- Holds one front corner of a tilting camera platform on a drone, and lets its angle be set by hand.
- Datum: the platform's rear pivot axis; the part is upright and faces sideways.
- An M4 clamp screw with a 9 mm washer moves on an 89 mm radius, from level with the pivot, straight ahead of it, to 40° above. The travel must stop at both ends.
- Foot: the edge of a 3 mm deck, its mid-plane 12.2 mm below the pivot. One M3 screw enters the edge 84.8 mm ahead of the pivot, with a tab 7 mm long centred 10 mm to each side of it.
- Load: up to 22 N at the clamp screw, in any direction, and knocks from the side.
- Dry outdoor use; 400 a year.

An arc slot gives any angle between level and 40°, and its two ends are the stops. It is 4.5 mm wide for the M4 screw. The band round it is 14.4 mm wide, which leaves almost 5 mm on each side for the washer to clamp on.

The weak direction is sideways. At full tilt the screw sits 69 mm above the foot's screw. I therefore carry the 33 mm wide foot up behind the arc as a tapering gusset, to about 45 mm above the deck's mid-plane. Above it some 24 mm of slotted band stands free: 22 N × 24 mm on 9.9 × 3 mm is about 36 MPa. At the foot, between its slots and hole, 22 N × 69 mm on 15.1 × 3 mm is 67 MPa.

Two slots, 7.3 × 3.3 mm, take the deck's tabs, so the plate can't turn about its single foot screw. That screw also has to hold the plate upright against a push from the side, which is to be tested. Everything lies in one plane, so I cut it from 3 mm 7075-T6 sheet by laser, with no machining afterwards. The same plate serves left and right.

CAD program (FreeCAD, mm):

```python
"""Front side plate, drawn flat: x is the drone's y, to the rear, and y is its z, up from the floor.
The brief's datum, the rear pivot axis, is at PIVOT and not at the origin."""

import math
import FreeCAD as App
import Part
from FreeCAD import Vector

M3_HOLE = 3.3
M4_HOLE = 4.5
PLAY = 0.3  # between cut or printed faces and what they pass
LEG_H = 62
BOTTOM_T = 3
PLATE_T = 2.5
MOUNT_T = 3
STANDOFF_H = 20
ARM_Z = LEG_H + BOTTOM_T
TOP_Z = ARM_Z + STANDOFF_H
LOWER_DAMPER_H = 8
DECK_Z = TOP_Z + PLATE_T + LOWER_DAMPER_H
T_SLOT_Y = (-63.5, 30)
TAB_L = 7
TAB_AT = 10
SIDE_FOOT, SIDE_BOTTOM, SIDE_SHOULDER, SIDE_R = 16.5, DECK_Z - 3.5, DECK_Z + 6.5, 7.2
SIDE_GUSSET = SIDE_SHOULDER + 40  # the front plate's foot runs up behind its arc, against a knock from the side
PIVOT = (21.3, 109.2)  # the rear pivot axis: the drone's y and z, here x and y
TILT_MAX = 40
BARREL_Y = 44.5
TILT_RADIUS = 2 * BARREL_Y


def contour(stops):
    """A plate of straight lines through corners, each rounded to its own radius."""
    points = [Vector(x, y, 0) for x, y, _ in stops]
    solid = Part.Face(Part.makePolygon(points + points[:1])).extrude(Vector(0, 0, MOUNT_T))
    for x, y, radius in stops:
        if radius:
            middle = Vector(x, y, MOUNT_T / 2)
            corner = [e for e in solid.Edges if (e.CenterOfMass - middle).Length < 1e-3]
            solid = solid.makeFillet(radius, corner)
    return solid


def arc_slot(width):
    """A round-ended slot along the tilt arc, as thick as the plate."""
    half = width / 2

    def at(radius, degrees, along=0):
        a = math.radians(degrees)
        return Vector(PIVOT[0] + radius * math.cos(a) - along * math.sin(a),
                      PIVOT[1] + radius * math.sin(a) + along * math.cos(a), 0)

    start, end = 180 - TILT_MAX, 180
    middle = (start + end) / 2
    inner, outer = TILT_RADIUS - half, TILT_RADIUS + half
    edges = [
        Part.Arc(at(outer, start), at(outer, middle), at(outer, end)).toShape(),
        Part.Arc(at(outer, end), at(TILT_RADIUS, end, half), at(inner, end)).toShape(),
        Part.Arc(at(inner, end), at(inner, middle), at(inner, start)).toShape(),
        Part.Arc(at(inner, start), at(TILT_RADIUS, start, -half), at(outer, start)).toShape(),
    ]
    return Part.Face(Part.Wire(edges)).extrude(Vector(0, 0, MOUNT_T))


def side_plate_foot(y):
    """The screw hole and the two tab slots of a side plate, as solids to cut."""
    z, length, height = DECK_Z + MOUNT_T / 2, TAB_L + PLAY, MOUNT_T + PLAY
    cuts = [Part.makeCylinder(M3_HOLE / 2, MOUNT_T, Vector(y, z, 0))]
    for middle in (y - TAB_AT, y + TAB_AT):
        cuts.append(Part.makeBox(length, height, MOUNT_T, Vector(middle - length / 2, z - height / 2, 0)))
    return cuts


y = T_SLOT_Y[0]
foot = contour([(y - SIDE_FOOT, SIDE_BOTTOM, 2), (y + SIDE_FOOT, SIDE_BOTTOM, 2), (y + SIDE_FOOT, SIDE_SHOULDER, 4),
                (y + 8, SIDE_GUSSET, 0), (y - 6, SIDE_SHOULDER + 25, 0), (y - SIDE_FOOT, SIDE_SHOULDER, 10)])
plate = arc_slot(2 * SIDE_R).fuse(foot).removeSplitter()
plate = plate.makeFillet(15, [e for e in plate.Edges
                              if abs(e.tangentAt(e.FirstParameter).z) > 0.99
                              and SIDE_SHOULDER + 8 < e.CenterOfMass.y < SIDE_GUSSET])
plate = plate.cut(arc_slot(M4_HOLE))  # the tilt slot
for tool in side_plate_foot(y):
    plate = plate.cut(tool)

result = plate
Part.show(result)
```
